Please design the inboard half of a toy robot's rigid left leg. Datum: the wheel axle at the joint with the outboard half; positions are (back, up) in mm.

- Outboard half: bosses with 2.15 pilots and 4.4 spigots, 1.2 long, at (-18, 89), (29, 88), (-39.5, 49.5), (53.5, -5.5), (-54, -17.5).
- Torso: wall 1.9 thick, 9.5 inboard, window 13.5 high by 13.1 long at (6, 102), split upright through its middle.
- Gear motor, 22.5 wide, 18.8 thick, centred on the joint, leaning 28° forward; lug hole 3 at (6.7, -12.6).
- Mock strut, 13.4 across on a 4.4 core, at (38.5, 40), leaning 23.5° forward, with lugs 5.6 long and 3.5 wide centred 21 up and down it; wire guide, 3.4 thick, eye at (9.8, 73.3), with a 1.1 motor wire on each face.
- Floor glides with 3 mm necks, at -76 and 45.
- Trims with 3.7 split pegs: knee (-33, 70.5), heel (42.5, -5.5) and (64.5, -5.5); toe band barb at (-57, -29).

The wheel pushes up with 3.2 N, 35 outboard. Indoor use, 60,000 a year.

One shell from hip to heel has to carry the wheel's load into the torso and close round the motor. I mould it in ABS with 1.6 mm walls, open towards the joint.

Two back-to-back hooks enter the torso's window and are trapped when its halves close. The moment is 3.2 N × 44.5 mm = 0.14 N m, or 11 N over the hooks' 13 mm span. A tab 12.7 wide, 2.4 thick and 2.2 long then sees 6 × 11 × 2.2/(12.7 × 2.4²) = 2 MPa. Two upright ribs stiffen the wall behind them. Windows under the tabs let the core form their undersides, so no slide is needed.

The five screws, 2.6 × 8, sit in 5.6 mm wells with their seats 3 mm from the joint, which leaves about 6 mm in the spigots and bosses. Sockets at the wells' feet take the spigots and locate the halves. A 2.8 mm peg enters the motor's lug, and ribs cradle its case, with 0.23 mm of play a side at their tips and, by their draft, 0.12 mm at its inboard face.

CAD program (FreeCAD, mm):

```python
"""Left leg inner. X runs back and Y up; the origin lies in the joint, 4 before the wheel axle and 36 under it.
The shell is drawn towards +Z and mirrored at the end, so that it lies inboard, at -Z."""

import math
import FreeCAD as App
import Part
from FreeCAD import Vector

WALL = 1.6
TORSO_WALL = 1.9
PLAY = 0.15  # a side, where one moulding sits in another
CLIP = 3.7
CLIP_HOLE = 3.8
CLIP_GRIP = 5.5
SCREW_D = 2.6
SPIGOT, WELL, WELL_SEAT = 4.4, 5.6, 3.0  # a boss's spigot enters the foot of the screw's well and locates the shells
HIP_HOOK = (13, 13, 2.6, TORSO_WALL + 0.3, 2.4)
HOOK_TAB = 2.2
AXLE = (4, 36)  # back, up
SEAM_Y = 10
HIP_Z = 138
KNEE, HEEL, SOLE = (-29, 106.5), (57.5, 30.5), 2.5
KNEE_W, HEEL_W, SHIN_W, CALF_W, THIGH_W = 16, 22, 15.5, 19.3, 9.5
THIGH = [(-27, 122, 6), (-12, 142.5, 45), (6, 153, 40), (23, 155.5, 5), (40, 146, 25), (46, 128, 25), (43, 112, 5), (20, 103, 40), (-8, 97, 20), (-27, 100, 6)]
KNEE_RING = [(0, [(-40, 86, 2), (-47.5, 106, 24), (-41.5, 126, 13), (-18, 126.5, 3), (-11, 105, 8), (-16, 86, 3)]), (5.6, 0.25)]
SHIN = [(0, [(-40, 92, 2), (-42.5, 72, 80), (-37, 50, 80), (-27, 28, 2), (27, 28, 2), (20, 58, 60), (5, 85, 30), (-9, 95.5, 8)]), (8.5, 0.9),
        (SHIN_W, [(-30.5, 90.5, 3), (-34, 75, 60), (-29.5, 53, 70), (-19, 29.5, 2), (22, 29.5, 2), (16, 58, 60), (1.5, 82.5, 30), (-11, 93.5, 8)])]
CALF = [(-23.5, 88.5, 3), (-27, 75, 50), (-22.5, 53, 50), (-12, 38.5, 5), (-3, 39.5, 5), (10, 56, 16), (-4, 77, 50), (-17.5, 89, 4)]
FOOT_FRONT, BAND_L, TOE_W = -42, 15.5, 19.6
FOOT = [(0, [(FOOT_FRONT, SOLE, 0.6), (55, SOLE, 2), (55, 30, 2), (40, 35.5, 2), (FOOT_FRONT, 35.5, 1)]), (16.6, 0.4),
        ((21.5, -0.02), [(FOOT_FRONT + 0.6, SOLE + 0.6, 0.6), (54.3, SOLE + 0.6, 2), (54.3, 9, 2), (40, 11, 2), (FOOT_FRONT + 0.6, 12, 1)])]
TOE = [(0, [(-32, SOLE + 0.1, 1), (-32, 32.5, 1), (-58, 30.5, 8), (-71.5, 26, 18), (-80.5, 15.5, 18), (-79.5, SOLE + 0.1, 2)]),
       (9.5, [(-32.3, SOLE + 0.35, 1), (-32.3, 32.2, 1), (-58, 30.2, 8), (-69.5, 24.8, 18), (-77, 15, 18), (-76.5, SOLE + 0.35, 2)]),
       (14.6, [(-32.5, SOLE + 0.5, 1), (-32.5, 31.9, 1), (-56.5, 29.7, 6), (-64.5, 22.5, 18), (-70.5, 14, 18), (-70.5, SOLE + 0.5, 2)]),
       (TOE_W, [(-32.7, SOLE + 0.7, 1), (-32.7, 12.5, 1), (-54, 12.5, 4), (-58.5, 11, 8), (-60.5, 8, 6), (-60.5, SOLE + 0.7, 2)])]
BAND_CATCH = (FOOT_FRONT - BAND_L - 0.4, -49, 5.5, 8.2)
GLIDES = (-72, 49)
GLIDE_GAP = 1.3
GLIDE_NECK = 3
STRUT_MID = (42.5, 76)
STRUT_SLANT = 23.5
STRUT_R = 7
STRUT_FREE = 25
STRUT_LUG = 21
GUIDE_Y, GUIDE_EYE, GUIDE_HALF = 13, 42, 1.7  # before the strut; up it; half its thickness
HEEL_PEG = 11
LEG_SCREWS = [(-14, 125), (33, 124), (-35.5, 85.5), HEEL, (-50, 18.5)]  # the fourth is reached through the heel disc; the last lies under the toe band
MOTOR_TURN = -62  # the motor leans forward in the shin
TT_W = 22.5
TT_T = 18.8
TT_LUG = 14.3
WIRE = 1.1


def around(corners):
    """Each corner with the one before and the one after it."""
    return zip(corners[-1:] + corners[:-1], corners, corners[1:] + corners[:1])


def legs(before, corner, after):
    """The two sides that leave a corner, and the tangent of half the angle between them."""
    u, v = (Vector(q[0] - corner[0], q[1] - corner[1], 0) for q in (before, after))
    return u, v, math.tan(u.getAngle(v) / 2)


def fitted(corners):
    """The outline with each radius cut down to what its sides have room for."""
    want = [c[2] / legs(b, c, a)[2] for b, c, a in around(corners)]
    room = [min(1, *(0.97 * side.Length / (w + other or 1) for side, other in zip(legs(*three), (wb, wa)))) for three, (wb, w, wa) in zip(around(corners), around(want))]
    return [(x, y, r * share) for (x, y, r), share in zip(corners, room)]


def inward(corners):
    """For each side, the direction into the outline."""
    turn = math.copysign(1, sum(c[0] * a[1] - a[0] * c[1] for _, c, a in around(corners)))
    return [Vector(c[1] - a[1], a[0] - c[0], 0).normalize() * turn for _, c, a in around(corners)]


def inset(corners, by):
    """The outline moved inward, by one distance or by one for each side."""
    by, ways, out = by if isinstance(by, list) else [by] * len(corners), inward(corners), []
    for k, (x, y, r) in enumerate(fitted(corners)):
        m, n, d, e = ways[k - 1], ways[k], by[k - 1], by[k]
        move = (m + n) * ((d + e) / 2 / (1 + m.dot(n))) + (m - n) * ((d - e) / 2 / max(1 - m.dot(n), 0.5))
        hollow = legs(corners[k - 1], corners[k], corners[(k + 1) % len(corners)])[1].dot(m) < 0
        out.append((x + move.x, y + move.y, r and max(r + (d + e) / 2 * (1 if hollow else -1), 0.3)))
    return out


def height(level, x):
    """A level is a height, or (height, slope along X)."""
    return level[0] + level[1] * x if isinstance(level, tuple) else level


def outline(corners, level=0):
    """The closed wire through the corners, rounded."""
    lift, turns = lambda p: Vector(p.x, p.y, height(level, p.x)), []
    for before, corner, after in around(fitted(corners)):
        u, v, tangent = legs(before, corner, after)
        p, r, u, v = Vector(corner[0], corner[1], 0), corner[2], u.normalize(), v.normalize()
        turns.append([lift(q) for q in (p + u * (r / tangent), p + (u + v).normalize() * (r * math.hypot(1, 1 / tangent) - r), p + v * (r / tangent))])
    edges = []
    for corner, (_, turn, following) in zip(corners, around(turns)):
        if corner[2]:
            edges.append(Part.Arc(*turn).toShape())
        edges.append(Part.LineSegment(turn[2], following[0]).toShape())
    return Part.Wire(edges)


def box(x0, x1, y0, y1, r=0):
    return [(x0, y0, r), (x1, y0, r), (x1, y1, r), (x0, y1, r)]


def prism(corners, root, tip, draft=1.0):
    """The outline at height root, drawn to height tip and narrowing by the draft."""
    if not draft:
        return Part.Face(outline(corners, root)).extrude(Vector(0, 0, tip - root))
    return Part.makeLoft([outline(corners, root), outline(inset(corners, abs(tip - root) * math.tan(math.radians(draft))), tip)], True, True)


def turned(profile, at=(0, 0)):
    """A profile (radius, height) revolved about Z."""
    face = Part.Face(Part.makePolygon([Vector(r, 0, z) for r, z in profile + profile[:1]]))
    solid = face.revolve(Vector(0, 0, 0), Vector(0, 0, 1), 360)
    return solid.rotated(Vector(0, 0, 0), Vector(0, 0, 1), 37).translated(Vector(at[0], at[1], 0))


def post(at, d, root, tip, draft=0.7):
    """A round post or core pin, d across at its tip."""
    return turned([(0, root), (d / 2 + abs(tip - root) * math.tan(math.radians(draft)), root), (d / 2, tip), (0, tip)], at)


def rib(corners, root, tip, draft=0.7):
    """A rib that has this outline at its tip."""
    return prism(corners, tip, root, -draft)


def mound(levels, wall=0.0, soft=0.7):
    """A faceted body that rises from Z = 0 through its levels, with softened creases. With wall: the room inside it."""
    rows = []
    for level, corners in levels:
        rows.append((level if isinstance(level, tuple) else (level, 0), fitted(corners) if isinstance(corners, list) else inset(rows[-1][1], corners)))
    if wall:
        faces = []  # for each band and side: how much it looks sideways and how much up
        for (low, below), (high, above_) in zip(rows, rows[1:]):
            runs = [Vector(p[0] + q[0] - a[0] - b[0], p[1] + q[1] - a[1] - b[1], 0).dot(way) / 2 for (_, a, b), (_, p, q), way in zip(around(below), around(above_), inward(below))]
            faces.append([Vector(high[0] - low[0], max(run, 0), 0).normalize() for run in runs])
        hollow = [((-1, 0), inset(rows[0][1], wall))]
        for k, (level, corners) in enumerate(rows[1:], 1):
            drop = wall if k == len(faces) else wall * min(1, 1.1 * sum(n.y for band in faces[k - 1:k + 1] for n in band) / (2 * len(corners)) + 0.25)
            by = [min(max((wall - n.y * drop) / n.x for n in sides), 1.3 * wall) for sides in zip(*faces[k - 1:k + 1])]
            hollow.append(((level[0] - drop, level[1]), inset(corners, by)))
        rows = hollow
    elif soft:
        def toward(a, b):
            share = min(0.3, soft / math.hypot(b[0][0] - a[0][0], sum(math.dist(p[:2], q[:2]) for p, q in zip(a[1], b[1])) / len(a[1])))
            mix = lambda p, q: tuple(u + (v - u) * share for u, v in zip(p, q))
            return mix(a[0], b[0]), [mix(p, q) for p, q in zip(a[1], b[1])]
        ends = rows + [(rows[-1][0], inset(rows[-1][1], soft))]
        rows = rows[:1] + [toward(ends[k], ends[k + step]) for k in range(1, len(rows)) for step in (-1, 1)][:-1] + ends[-1:]
    return Part.makeLoft([outline(corners, level) for level, corners in rows], True, True)


def barrel(at, r, w, edge, wall=0.0):
    """A drum along Z with a chamfered end. With wall: the room inside it."""
    r, w, edge, top = r - wall, w - wall, max(edge - 0.6 * wall, 0.3), r - wall - 0.018 * w
    return turned([(0, -bool(wall)), (r, -bool(wall)), (top, w - edge), (top - 0.3 * edge, w - 0.3 * edge), (top - edge, w), (0, w)], at)


def lying(profile):
    """A profile (radius, x) revolved about X: a round body that lies in the parting plane."""
    face = Part.Face(Part.makePolygon([Vector(x, 0, -r) for r, x in profile + profile[:1]]))
    return face.revolve(Vector(0, 0, 0), Vector(1, 0, 0), 360)


def above(level=0):
    return Part.makeBox(600, 600, 100 - level, Vector(-300, -300, level))


def pair(shape, normal=Vector(1, 0, 0)):
    return [shape, shape.mirror(Vector(0, 0, 0), normal)]


def placed(place, shape):
    return shape.transformed(place.toMatrix())


def notch(corners, top):
    """An opening in a shell's wall, from its rim up to top."""
    return prism(inset(corners, -0.03), -2, top)


def well_wall(at):
    return post(at, WELL + 2.8, 40, 0)


def well_hole(at):
    """Seat for the other shell's spigot, the screw's clearance hole, and the well that its head goes down."""
    spigot, shank = SPIGOT / 2 + 0.08, SCREW_D / 2 + 0.15
    return turned([(0, -2), (spigot, -2), (spigot, 1.35), (shank, 1.35), (shank, WELL_SEAT), (WELL / 2, WELL_SEAT), (WELL / 2 + 0.5, 42), (0, 42)], at)


def peg(at, root, tip, d):
    way = math.copysign(0.35, tip - root)
    return turned([(0, root), (d / 2, root), (d / 2, tip - way), (d / 2 - 0.35, tip), (0, tip)], at)


def clip_boss(at, face):
    return post(at, CLIP + 2.6, face + 0.5, face - CLIP_GRIP)


def clip_hole(at, face):
    """Narrowest where the barbs catch."""
    return post(at, CLIP_HOLE, face + 1, face - CLIP_GRIP - 0.2, 0.6)


def hooks(at, size, face):
    """Two hooks, back to back and tied by a web, on a face at that height."""
    span, width, stem, gap, tab = size
    edge, top = span / 2, face + gap
    hook = prism(box(-width / 2, width / 2, edge - stem, edge), face - 0.5, top + tab + 0.05)
    hook = hook.fuse(prism(box(-width / 2 + 0.15, width / 2 - 0.15, edge - 1, edge + HOOK_TAB), top, top + tab)).removeSplitter()
    web = prism(box(-1, 1, 1 - edge, edge - 1), face - 0.4, top + tab - 0.1)
    return [h.translated(Vector(at[0], at[1], 0)).cut(hook_windows(at, size, face)) for h in (*pair(hook, Vector(0, 1, 0)), web)]


def hook_windows(at, size, face):
    """The windows through which the core forms the hooks' undersides."""
    span, width, _, gap, _ = size
    window = rib(box(-width / 2 - 0.05, width / 2 + 0.05, span / 2 - 0.1, span / 2 + HOOK_TAB + 0.1), -1, face + gap, 0.6)
    return [w.translated(Vector(at[0], at[1], 0)) for w in pair(window, Vector(0, 1, 0))]


SIDES = (1, -1)
STRUT = App.Placement(Vector(*STRUT_MID, 0), App.Rotation(Vector(0, 0, 1), 90 + STRUT_SLANT))  # in the leg; X runs up the strut
MOTOR = App.Placement(Vector(*AXLE, 0), App.Rotation(Vector(0, 0, 1), MOTOR_TURN))  # in the leg; the motor lies at -X


def glide_at(y):
    """In the leg; X runs up from the glide's crown."""
    return App.Placement(Vector(y, GLIDE_GAP, 0), App.Rotation(Vector(0, 0, 1), 90))


def leg_skin(wall=0.0):
    thigh = [(0, THIGH), (THIGH_W, 0.3)]
    end = STRUT_FREE / 2 + wall
    sleeve = lying([(0, end - 0.3), (STRUT_R - wall, end), (STRUT_R - wall, 42), (0, 42)]).common(above(-bool(wall)))
    bodies = [mound(levels, wall) for levels in (FOOT, TOE, SHIN + [(CALF_W, CALF)], KNEE_RING, thigh)]
    bodies.append(barrel(KNEE, 13.3, KNEE_W, 2.6, wall))
    bodies.append(barrel(HEEL, 21.5, HEEL_W, 1.8, wall))
    skin = bodies[0]
    for body in bodies[1:]:
        skin = skin.fuse(body).removeSplitter()
    return skin.fuse([placed(STRUT, half) for half in pair(sleeve)]).removeSplitter()


def spot(place, x, y):
    p = place.multVec(Vector(x, y, 0))
    return p.x, p.y


def leg_peg_holes():
    """Where the trims click in: (place, height of the face)."""
    return [(KNEE, KNEE_W), *(((HEEL[0] + s * HEEL_PEG, HEEL[1]), HEEL_W) for s in SIDES)]


def leg_windows():
    """Openings that the core forms."""
    cuts = [placed(STRUT, cut) for cut in (*pair(prism(box(STRUT_LUG - 2.95, STRUT_LUG + 2.95, -1.9, 1.9), 0, STRUT_R + 1)), *pair(lying([(0, 11), (2.4, 11), (2.4, 15.5), (0, 15.5)])))]
    cuts.append(placed(STRUT, notch(box(30, 38.5, GUIDE_Y - 3.7, GUIDE_Y + 3.7), GUIDE_HALF + WIRE + 0.3)))
    cuts.append(prism(box(*BAND_CATCH), TOE_W - 3, TOE_W + 1))
    cuts += [placed(glide_at(y), lying([(0, 0), (GLIDE_NECK / 2 + 0.1, 0), (GLIDE_NECK / 2 + 0.1, 4), (0, 4)])) for y in GLIDES]
    return cuts + hook_windows((SEAM_Y, HIP_Z), HIP_HOOK, THIGH_W)


def leg_shell():
    eye, lug = spot(STRUT, GUIDE_EYE, GUIDE_Y), spot(MOTOR, TT_LUG, 0)
    seat = prism(box(-60, 12, -TT_W / 2 - 0.25, TT_W / 2 + 0.25), 2, TT_T / 2 + PLAY)

    room = leg_skin(WALL)
    room = room.cut([well_wall(p) for p in LEG_SCREWS])
    room = room.cut([clip_boss(p, face) for p, face in leg_peg_holes()])
    room = room.cut([placed(MOTOR, rib(box(x - 0.55, x + 0.55, -15, 15), 25, 3.2).cut(seat)) for x in (-23.5, 4)])  # the gear motor's cradle
    room = room.cut(post(eye, 4, 20, GUIDE_HALF + PLAY))
    # ribs behind the hip's hooks
    room = room.cut([rib(box(y - 0.7, y + 0.7, HIP_Z - 21, HIP_Z + 20), THIGH_W, 0.3) for y in (SEAM_Y + s * (HIP_HOOK[1] / 2 + 1) for s in SIDES)])
    room = room.cut(post(lug, 3.9, 25, 1.6))

    shell = leg_skin().cut(room)
    shell = shell.cut([*leg_windows(), *(clip_hole(p, face) for p, face in leg_peg_holes())])
    shell = shell.fuse([peg(lug, 2, -1.6, 2.8), *hooks((SEAM_Y, HIP_Z), HIP_HOOK, THIGH_W)]).removeSplitter()
    shell = shell.cut([calf_seat(), *(well_hole(p) for p in LEG_SCREWS)])
    return shell.removeSplitter()


def calf_seat():
    return prism(inset(CALF, 1.6), CALF_W - 0.35, CALF_W + 1, 0)


result = leg_shell().mirror(Vector(0, 0, 0), Vector(0, 0, 1))
Part.show(result)
```
